Close the round service opening in the side of a robot's shoulder.

- Datum: the shoulder axis and the cheek's outer face.
- The recess is 101 mm across, with a flat seat 4.6 mm below the outer face.
- In the seat: four M3 threads on a 91 mm circle, 90° apart. A gasket rebate, 86 mm across, holds sponge that stands 0.5 mm proud and must be pressed flush.
- People work beside the arm. Nothing, screw heads included, may stand more than 0.5 mm out of the cheek.
- The cap carries no load from the joint.
- IP67, and it must match the arm's green paint.
- 400 a year, each removed only for service.

Depth decides the thickness. A 3 mm plate with M3 button heads, 1.65 mm high, adds up to 4.65 mm in a recess of 4.6 mm, so the heads end practically flush and need no countersinks. Three millimetres is also stiff enough to press a soft sponge between four screws.

The disc is 100 mm across and drops into the 101 mm recess with 0.5 mm to spare all round, which leaves room for paint. Outside the rebate it rests on a metal ring 7 mm wide, and the 3.4 mm screw holes lie within that ring, clear of the sponge.

The holes are evenly spaced, so the cap fits in any of four positions.

5052-H32 sheet doesn't rust where a screw chips the paint. The disc is laser cut, deburred and painted.

CAD program (CadQuery, mm):

```python
"""J2 cap, drawn where it sits on the arm.

The shoulder axis (J2) runs along Y through x = 50, z = 457. The cheek's outer face is at y = 117.5 and looks along +Y.
"""

import cadquery as cq

J2_X = 50
J2_Z = 457
CLEARANCE = {3: 3.4, 4: 4.5, 5: 5.5, 6: 6.6, 8: 9, 10: 11}
CHEEK_OUT = 117.5
CAP_D = 100
CAP_T = 3
CAP_PCD = 91
CAP_Y = CHEEK_OUT - CAP_T - 1.6

plate = (
    cq.Workplane("XZ", origin=(J2_X, CAP_Y, J2_Z))
    .circle(CAP_D / 2)
    .polarArray(CAP_PCD / 2, 45, 360, 4)
    .circle(CLEARANCE[3] / 2)
    .extrude(-CAP_T)
)

result = plate
```
